This is one length of the upright white cover on a beach robot's left side. Places are x forward of the robot's middle, y to the left, z above the sand.

- Outer face at y 260, flush with the next panels at x 190 and x 545.
- Stands on a flange at z 423, whose inner edge is free; the upper cover begins at z 680.
- Outside, a skirt covers the panel's foot up to z 452.
- The upper cover has a lip behind this panel, with bosses that touch it at x 216, 312 and 408, z 665.
- From about x 430 forward, the upper cover curves inward, up to 21 mm by x 545. The gap must be closed.
- A frame post, its outer face at y 232, has an M5 thread at x 215, z 471.
- Carries under 1 kg of cover. Sun, salt, rain.
- Five a year. No moulds; the shop's plastic parts can be 450 long.

Without a mould, a panel with bosses and a ledge is best printed. I use PA12 powder and paint it against the sun. At 355 x 257 mm it fits the shop's limit.

The wall is 3 thick. At each end a rib 14 deep gives a flat face to glue to the next panel, and stiffens the seam.

Where the upper cover curves away, a flat ledge 3 thick fills the corner from x 440 on. It is about 33 wide at the front, so it closes the 21 mm gap and reaches in under the cover's edge.

One boss, 14 across, bridges the 28 mm to the frame post, so an M5 screw can be tightened without bending the wall. Along the top, three 4.5 holes take tapping screws into the lip's bosses. The panel touches the lip only there, so small errors between the printed parts don't push the seam open. An 8 mm hole sits at x 283, z 457, just above the skirt. It is meant as a drain but doesn't work as one: its lower edge is 30 mm above the flange, and water runs off over the flange's inner edge long before it stands that deep. The hole can be left out.

CAD program (build123d, mm):

```python
"""Panel side left."""

import math
from functools import cache
from build123d import *

CLEAR = {3: 3.4, 4: 4.5, 5: 5.5, 6: 6.6, 8: 9, 10: 10.5, 12: 12.5}  # clearance holes
SHELL_REAR, SHELL_FRONT, SHELL_HALF, SHELL_R = -475, 710, 260, 140
SHOULDER_Z, BROW_X, NOSE_ANGLE = 856, 220, 40  # where the roof's radius begins, and where the nose begins to fall
WALL = 3
RIB = 14
BAND_FOOT = 485
NOSE_TOP = 680
WAIST = [(-600, BAND_FOOT), (2, BAND_FOOT, 165), (163, NOSE_TOP, 30), (800, NOSE_TOP)]  # between the white panels and the upper cover
PANEL_SEAMS = (-150, 190, 545)
PANEL_SCREWS = [(-280, 471), (-123, 471), (-84, 471), (215, 471)]
TONGUE_SCREWS = [(216, 665), (312, 665), (408, 665)]
PANEL_DRAINS = [(283, 457), (661, 520)]
DRAIN_D = 8
SKIRT_HALF = 375
TUBE = 30
RAIL_IN = 232
RAIL_Z = (265, 403)
DECK_Z = RAIL_Z[1] + TUBE / 2
DECK_T = 5
DECK_TOP = DECK_Z + DECK_T


def profile(points):
    """A face through points (x, y) or (x, y, corner radius)."""
    with BuildSketch() as flat:
        with BuildLine():
            Polyline(*[p[:2] for p in points], close=True)
        make_face()
        for x, y, radius in (p for p in points if len(p) == 3):
            fillet(flat.vertices().sort_by_distance((x, y, 0))[0], radius)
    return flat.sketch


def pins(spots, diameter, start, end, plane=Plane.XY, mode=Mode.ADD):
    """Round features at spots of a plane, between two heights above it."""
    with Locations([plane.location * Pos(*spot, (start + end) / 2) for spot in spots]):
        Cylinder(diameter / 2, abs(end - start), mode=mode)


def block(xs, ys, zs, mode=Mode.ADD):
    with Locations((min(xs), min(ys), min(zs))):
        Box(*(abs(b - a) for a, b in (xs, ys, zs)), align=Align.MIN, mode=mode)


def side_pins(spots, diameter, start, end, mode=Mode.ADD):
    """The same along y, at places (x, z)."""
    pins(spots, diameter, -start, -end, Plane.XZ, mode)


def side_holes(spots, diameter, start=-500, end=500):
    side_pins(spots, diameter, start, end, Mode.SUBTRACT)


@cache
def dome(grow):
    """The body above the waist, grown outward by so much."""
    low = 300
    nose = BROW_X + (SHOULDER_Z - low) / math.tan(math.radians(NOSE_ANGLE))
    with BuildPart() as body:
        with BuildSketch(Plane.XZ):
            add(profile([(SHELL_REAR + SHELL_R, low), (nose, low), (BROW_X, SHOULDER_Z), (SHELL_REAR + SHELL_R, SHOULDER_Z)]))
        extrude(amount=SHELL_HALF - SHELL_R, both=True)
        offset(amount=SHELL_R + grow, kind=Kind.ARC)
    return body.part


def plan(rear, front, half, grow=0):
    with BuildSketch() as flat:
        with Locations(((rear + front) / 2, 0)):
            RectangleRounded(front - rear + 2 * grow, 2 * (half + grow), SHELL_R + grow)
    return flat.sketch


@cache
def tub(grow):
    """The upright body below the waist."""
    with BuildPart() as body:
        with BuildSketch():
            add(plan(SHELL_REAR, SHELL_FRONT, SHELL_HALF, grow))
        extrude(amount=NOSE_TOP + 20)
    return body.part


def across(outline):
    with BuildPart() as prism:
        with BuildSketch(Plane.XZ):
            add(profile(outline))
        extrude(amount=SKIRT_HALF + 20, both=True)
    return prism.part


def section(body, grow, outline, ribs, xs, zs, rib=WALL):
    """The left wall of a body within an outline and a box, with ribs where the box cuts it."""
    with BuildPart() as rim:
        block(xs, (0, 400), zs)
        block((xs[0] + rib, xs[1] - rib), (WALL, 500), (zs[0] + rib, zs[1] - rib), Mode.SUBTRACT)
        add(across(ribs), mode=Mode.INTERSECT)
    with BuildPart() as room:
        add(body(grow - WALL))
        add(rim.part, mode=Mode.SUBTRACT)
    with BuildPart() as wall:
        block(xs, (0, 400), zs)
        add(across(outline), mode=Mode.INTERSECT)
        add(body(grow), mode=Mode.INTERSECT)
        add(body(grow - RIB), mode=Mode.SUBTRACT)
        add(room.part, mode=Mode.SUBTRACT)
    return wall.part


def cover_bosses(spots):
    """Bosses that reach from the wall to the frame's uprights."""
    side_pins(spots, 14, RAIL_IN, SHELL_HALF - 1)
    side_holes(spots, CLEAR[5])


def panel_section(column, zs=(400, 750)):
    xs = (-550, *PANEL_SEAMS, 780)[column:column + 2]
    outline = [(-600, DECK_TOP), (800, DECK_TOP), *WAIST[::-1]]
    ribs = [(-600, 400), (800, 400), (800, 720), (450, 720), (450, NOSE_TOP - 30), (-600, NOSE_TOP - 30)]
    return section(tub, 0, outline, ribs, xs, zs)


def nose_ledge(xs):
    """The flat top of the white panel, on which the upper cover stands where it curves inward."""
    with BuildPart() as ledge:
        block(xs, (0, 400), (NOSE_TOP - WALL, NOSE_TOP))
        add(tub(-1), mode=Mode.INTERSECT)
        add(dome(-10), mode=Mode.SUBTRACT)
    return ledge.part


@cache
def make_panel_side_left():
    with BuildPart() as panel:
        add(panel_section(2))
        add(nose_ledge((440, PANEL_SEAMS[2])))
        cover_bosses(PANEL_SCREWS[3:])
        side_holes(TONGUE_SCREWS, CLEAR[4])
        side_holes(PANEL_DRAINS[:1], DRAIN_D)
    return panel.part


result = make_panel_side_left()
```
